Where the lead leaves a servo's case, we need one piece that keeps water out and stops a 20 N tug from reaching the solder joints.

Datum: the middle of the lead in the case's end face, x outward. The lead is flat: three cores of 1.2 mm, side by side. It passes a notch in the 1.35 mm end wall, 6 mm wide and 2.8 mm high, open at the bottom until a cover closes it. The case's gasket crosses under the notch, 0.5 to 1.45 mm in from the end face, and must find something to seal on. Inside there is 2 mm free behind the wall. Outside, the customer's tray leaves a space 10 mm wide and 5 mm long.

The lead is drawn through before it is soldered. Rain, dust and bending. 12,000 a year.

Sealing, gripping and bending together ask for rubber, so this is a compression moulding in NBR. The neck fills the notch and is 0.3 mm oversize each way, 6.3 x 3.1 mm. Closing the cover squeezes it, and its underside lies flush with the case, so the gasket runs across it without a step.

An inner flange and an outer collar, each 1 mm thick and 8 mm wide, overlap the notch by 1 mm a side. A tug pulls the flange against the wall. The passage follows the three cores with 1.1 mm bores on 1.2 mm wire, so the rubber grips and seals each one. That grip passes the tug from lead to flange, and has to be tested at 20 N.

Outside, a 3 mm tail tapers at 6° and spreads the bend. With the collar it reaches 4 mm from the case, inside the tray's 5 mm.

CAD program (OpenSCAD, mm):

```openscad
// Strain relief. Its origin lies on the lead's middle, in the case's end face.

$fn = 96;

LENGTH = 40;
WIDTH = 20;
INSIDE_R = 0.35;
CHAMBER_X1 = 18.55;
POCKET_GROW = 0.1;
CORE_D = 1.2;
CABLE_NOTCH_W = 6;
CABLE_NOTCH_H = 2.8;
RELIEF_W = 8;
RELIEF_FLANGE_T = 1;
RELIEF_COLLAR_H = 4.4;
RELIEF_TAIL_L = 3;
RELIEF_TAIL_SLOPE = 6;
SQUEEZE = 0.3;
RELIEF_TAIL_H = 3.5;
RELIEF_CORNER = 0.5;
RELIEF_BORE = 1.1;
RELIEF_WAIST = 0.5;
RELIEF_NECK_L = LENGTH / 2 - CHAMBER_X1 - POCKET_GROW;
eps = 0.01;

// It follows the three cores of the flat lead.
module lead_passage() {
    square([2 * CORE_D, RELIEF_WAIST], center = true);
    for (i = [-1:1])
        translate([i * CORE_D, 0])
            circle(d = RELIEF_BORE);
}

// Extrudes a profile in the YZ plane along +x, from x on
module along_x(x, length) {
    translate([x, 0, 0])
        rotate([90, 0, 90])
            linear_extrude(length)
                children();
}

module flange_profile() {
    h = (CABLE_NOTCH_H + RELIEF_COLLAR_H) / 2;
    translate([0, h / 2 - CABLE_NOTCH_H / 2])
        hull() {
            square([RELIEF_W - 2 * INSIDE_R, h], center = true);
            square([RELIEF_W, h - 2 * INSIDE_R], center = true);
        }
}

module tail() {
    translate([RELIEF_FLANGE_T, 0, 0])
        rotate([90, 0, 90])
            hull()
                for (x = [-1, 1], y = [-1, 1])
                    translate([x * (CABLE_NOTCH_W / 2 - CORE_D), y * (RELIEF_TAIL_H / 2 - CORE_D), 0])
                        cylinder(h = RELIEF_TAIL_L, r1 = CORE_D, r2 = CORE_D - RELIEF_TAIL_L * tan(RELIEF_TAIL_SLOPE));
}

difference() {
    union() {
        // Its neck is squeezed in the notch, and its underside lies flush with that of the case, where the gasket seals on it
        translate([-RELIEF_NECK_L - eps, -(CABLE_NOTCH_W + SQUEEZE) / 2, -CABLE_NOTCH_H / 2])
            cube([RELIEF_NECK_L + 2 * eps, CABLE_NOTCH_W + SQUEEZE, CABLE_NOTCH_H + SQUEEZE]);
        along_x(-RELIEF_NECK_L - RELIEF_FLANGE_T, RELIEF_FLANGE_T)
            flange_profile();
        along_x(0, RELIEF_FLANGE_T)
            offset(r = RELIEF_CORNER)
                square([RELIEF_W - 2 * RELIEF_CORNER, RELIEF_COLLAR_H - 2 * RELIEF_CORNER], center = true);
        tail();
    }
    along_x(-WIDTH / 2, WIDTH)
        lead_passage();
}
```
